A lubrication pump's 230 V timer needs a splash-proof box on a steel plate; this is its lower part. Coordinates (x right, y back, z up, mm) start at the centre of its underside.

1. Plate: M4 nuts at x -14 and 34, y ±22. A float switch and an earth stud rise at (-39.5, -31.5) and (-39.5, -6.5), reached from inside, the switch by 13 mm socket; 25 x 56 x 2 foam, centred at (-39.5, -22), seals both.
2. Power board: underside at z 12, screws at (-24.5, -34.5), (40.5, -34.5), (-24.5, 36.5), (40.5, 9).
3. Display board with keys, 78 x 28: fitted from the front, centre z 19.5, screws at x ±34.5, plug behind at x 26, z 27.5, rear 6.6 behind the seat of a 94 x 35 adhesive panel.
4. Left wall: M16 gland (y 18, z 23), 6 mm sound port (y -24, z 27), shut by a 12 mm self-adhesive membrane on the inside of the wall. Right: 8 mm sleeve (y 31.5, z 17).
5. Lid: 108 x 105, seats at z 40; rebate 105.1 x 102.1 x 3.4 with 2 mm foam; M4 screws at ±(47.5, 46).
6. IP54, 4,000 yearly.

Mains voltage inside asks for flame-retardant ABS, and 4,000 a year pay for an injection mould. Walls are 3 mm with 1 degree of draft.

The display board drops into a pocket 10.5 mm deep in the front. Posts 3.9 mm high set its rear 6.6 mm behind the panel, and a further prop supports it behind the keys. Round the pocket a bezel stands out upright, so that the panel does not lean with the drafted wall.

Floor holes of 19 mm pass the 13 mm socket. The recess round them is 1.4 mm deep, so the 2 mm foam is squeezed 30% when the box is screwed down. At the top, a lip 2 mm high enters the lid's 3.4 mm rebate and again leaves 1.4 mm for the foam.

The lid's screws go into inserts in two corner posts. Each post is walled off from the inside, so water along a screw does not reach the boards, and is cored from below to avoid a thick lump.

The model, in FreeCAD:

```python
"""Control box, drawn from the centre of its underside.

BOX, PLATE_TOP, EARTH, FLOAT_AT, MOTOR and LEAD_Z are places in the whole pump;
BOX and PLATE_TOP give the box's own origin there.
"""

import math
import FreeCAD as App
import Part
from FreeCAD import Vector

DRAFT, CORNER_R = 1, 0.8  # of the moulding
SLOPE = math.tan(math.radians(DRAFT))
M4_CLEAR = 4.5
PLATE_TOP = 165
INSERT_L = 8
BOX = (-54.5, -3.5)
BOX_L = 108
BOX_W = 105
BOX_H = 40
BOX_R = 4
BOX_WALL = 3
LIP_W = 1.4
LIP_H = 2
FOAM_GAP = 1.4
FLOOR_HOLE, FLOOR_GASKET, FLOOR_GASKET_AT = 19, (25, 56, 3), (-39.5, -22)  # the holes pass a 13 mm socket
LID_SCREWS = [(s * (BOX_L / 2 - 6.5), s * (BOX_W / 2 - 6.5)) for s in (-1, 1)]
LID_INSERT_D, POST_R = 5, 5
PANEL_L = 94
PANEL_H = 35
PANEL_T = 1
PANEL_Z = 19.5
BEZEL = 3
BEZEL_Y = -BOX_W / 2 - BEZEL
POCKET_L, POCKET_H, POCKET_DEPTH, POCKET_WALL = 80, 30, 10.5, 2
DISPLAY_T = 6
KEYS = [(2, 7), (16, 7), (9, -7)]
PCB_T = 1.6
PILOT_D = 2.3
FRONT_PCB_SCREWS = [(-34.5, 0), (34.5, 0)]
FRONT_PLUG = (26, 8)
FRONT_PCB_Y = BEZEL_Y - PANEL_T + DISPLAY_T + PCB_T
POWER_PCB_AT = (8, 1, 12)
POWER_PCB_SCREWS = [(-32.5, -35.5), (32.5, -35.5), (-32.5, 35.5), (32.5, 8)]
BOX_SCREWS = [(x, y) for x in (-14, 34) for y in (-22, 22)]
GLAND_Y = 18
GLAND_Z = 23
GLAND_D = 16
GLAND_RING, GLAND_RING_D = 1, 19  # its sealing ring, let into the wall
SOUND_AT = (-24, 27)
SOUND_D = 6
EARTH = (-94, -10)
LEAD_Z = 182
LEAD_D = 8
FLOAT_AT = (-94, -35)
MOTOR = (46, 28)


def rounded(length, width, radius, z):
    """The outline of a rounded rectangle at height z."""
    x, y = length / 2 - radius, width / 2 - radius
    corners = ((x, y, 0), (-x, y, 90), (-x, -y, 180), (x, -y, 270))
    arcs = [Part.makeCircle(radius, Vector(cx, cy, z), Vector(0, 0, 1), a, a + 90) for cx, cy, a in corners]
    edges = []
    for arc, following in zip(arcs, arcs[1:] + arcs[:1]):
        edges += [arc, Part.makeLine(arc.Vertexes[-1].Point, following.Vertexes[0].Point)]
    return Part.Wire(edges)


def drafted(length, width, radius, z, height):
    """A rounded block that narrows by the draft from z over the signed height."""
    inset = abs(height) * SLOPE
    start = rounded(length, width, radius, z)
    end = rounded(length - 2 * inset, width - 2 * inset, radius - inset, z + height)
    return Part.makeLoft([start, end], True, True)


def box_room():
    """The inside of the control box, behind the display pocket."""
    room = drafted(BOX_L - 2 * BOX_WALL, BOX_W - 2 * BOX_WALL, BOX_R - 2, BOX_H, BOX_WALL - BOX_H)
    # the pocket's wall runs into the post on the left
    top = PANEL_Z + POCKET_H / 2 + POCKET_WALL
    length, depth = POCKET_L + 2 * (POCKET_WALL + POST_R) + 1.5, POCKET_DEPTH + POCKET_WALL + top * SLOPE
    room = room.cut(drafted(length, 2 * depth, 2, 0, top).translated(Vector(-POST_R, BEZEL_Y, 0)))
    room = room.cut(corner_posts(BOX_H, 0))
    return room.makeFillet(CORNER_R, [e for e in room.Edges if e.CenterOfMass.z < BOX_WALL + 0.001])


def corner_posts(rim, far):
    """Screw posts in two corners, growing away from the rim."""
    post = drafted(4 * POST_R, 4 * POST_R, POST_R, far, rim - far)
    return [post.translated(Vector(x + math.copysign(POST_R, x), y + math.copysign(POST_R, y), 0)) for x, y in LID_SCREWS]


LIP_TOP, LIP_IN = BOX_H + LIP_H, BOX_WALL - LIP_W
POST_CORE = LIP_TOP - INSERT_L - 2


def post_hole():
    """Seat of an M4 insert, cored out from below."""
    r = LID_INSERT_D / 2
    core = Part.makeCone(r + 0.8, r + 0.3, POST_CORE)
    return core.fuse(Part.makeCylinder(r, LIP_TOP - POST_CORE, Vector(0, 0, POST_CORE)))


def left_wall(y, z):
    """A place on the outside of the box's drafted left wall, with z pointing out."""
    return App.Placement(Vector(SLOPE * (BOX_H - z) - BOX_L / 2, y, z), App.Rotation(Vector(0, 1, 0), -90 - DRAFT))


GLAND_SEAT = left_wall(GLAND_Y, GLAND_Z)
FLOOR_HOLES = [(x - BOX[0], y - BOX[1]) for x, y in (FLOAT_AT, EARTH)]
WALL_HOLES = [((-BOX_L / 2, GLAND_Y, GLAND_Z), GLAND_D + 0.2), ((BOX_L / 2, MOTOR[1] - BOX[1], LEAD_Z - PLATE_TOP), LEAD_D), ((-BOX_L / 2, *SOUND_AT), SOUND_D)]

front = App.Placement(Vector(0, BEZEL_Y, PANEL_Z), App.Rotation(Vector(1, 0, 0), 90))
board, room = BEZEL_Y - FRONT_PCB_Y, box_room()
box = drafted(BOX_L, BOX_W, BOX_R, BOX_H, -BOX_H)

# bezel
sections = []
for y, length, low, high in (
    (BEZEL_Y, PANEL_L, PANEL_Z - PANEL_H / 2, PANEL_Z + PANEL_H / 2),
    (BEZEL_Y + BEZEL, PANEL_L + 2 * BEZEL, 0, BOX_H),
    (BEZEL_Y + BEZEL + 1, PANEL_L + 2 * BEZEL, 0, BOX_H),
):
    x = length / 2
    sections.append(Part.makePolygon([Vector(-x, y, low), Vector(x, y, low), Vector(x, y, high), Vector(-x, y, high), Vector(-x, y, low)]))
box = box.fuse(Part.makeLoft(sections, True, True)).removeSplitter()
box = box.cut(room)

# lip and posts locate the lid and press into its gasket
lip = Part.Face(rounded(BOX_L - 2 * LIP_IN, BOX_W - 2 * LIP_IN, BOX_R - 1, BOX_H)).extrude(Vector(0, 0, LIP_H))
room_top = max(room.Faces, key=lambda f: f.CenterOfMass.z)
lip = lip.cut(room_top.extrude(Vector(0, 0, LIP_H)))
box = box.fuse(lip).removeSplitter()

gasket = drafted(FLOOR_GASKET[0] + 0.4, FLOOR_GASKET[1] + 0.4, FLOOR_GASKET[2], 0, FOAM_GAP)
box = box.cut(gasket.translated(Vector(*FLOOR_GASKET_AT, 0)))
box = box.cut(drafted(POCKET_L + 0.4, POCKET_H, 1.5, 0, -POCKET_DEPTH).transformed(front.toMatrix()))

# coring beside the pocket
for x in (-(POCKET_L + 8) / 2, (POCKET_L + 8) / 2):
    coring = drafted(3, POCKET_H, 1, 0, -BEZEL - 0.5).translated(Vector(x, 0, 0))
    box = box.cut(coring.transformed(front.toMatrix()))

# seats of the display board, and a prop behind the keys
pocket_y = BEZEL_Y + POCKET_DEPTH
outward = Vector(0, -1, 0)
for x, z in FRONT_PCB_SCREWS:
    box = box.fuse(Part.makeCone(3, 2.8, POCKET_DEPTH + board, Vector(x, pocket_y, PANEL_Z + z), outward))
    box = box.cut(Part.makeCylinder(PILOT_D / 2, 10, Vector(x, pocket_y + 5, PANEL_Z + z), outward))
box = box.fuse(Part.makeCone(1.7, 1.5, POCKET_DEPTH + board, Vector(KEYS[2][0], pocket_y, PANEL_Z), outward))
box = box.cut(Part.makeBox(14, 4, 9, Vector(FRONT_PLUG[0] - 7, pocket_y, PANEL_Z + FRONT_PLUG[1] - 4.5)))

x0, y0, z0 = POWER_PCB_AT
for x, y in POWER_PCB_SCREWS:
    foot = Vector(x0 + x, y0 + y, BOX_WALL)
    box = box.fuse(Part.makeCone(3.2, 3, z0 - BOX_WALL, foot))
    box = box.cut(Part.makeCylinder(PILOT_D / 2, z0, foot))
for points, d in ((BOX_SCREWS, M4_CLEAR), (FLOOR_HOLES, FLOOR_HOLE)):
    for x, y in points:
        box = box.cut(Part.makeCylinder(d / 2, BOX_WALL, Vector(x, y, 0)))
for x, y in LID_SCREWS:
    box = box.cut(post_hole().translated(Vector(x, y, 0)))
for (x, y, z), d in WALL_HOLES:
    box = box.cut(Part.makeCylinder(d / 2, 4 * BOX_WALL, Vector(x - 2 * BOX_WALL, y, z), Vector(1, 0, 0)))
ring = Part.makeCone(GLAND_RING_D / 2 + 1.7, GLAND_RING_D / 2 + 2, GLAND_RING, Vector(0, 0, -GLAND_RING))
box = box.cut(ring.transformed(GLAND_SEAT.toMatrix()))

result = box.removeSplitter()
Part.show(result)
```
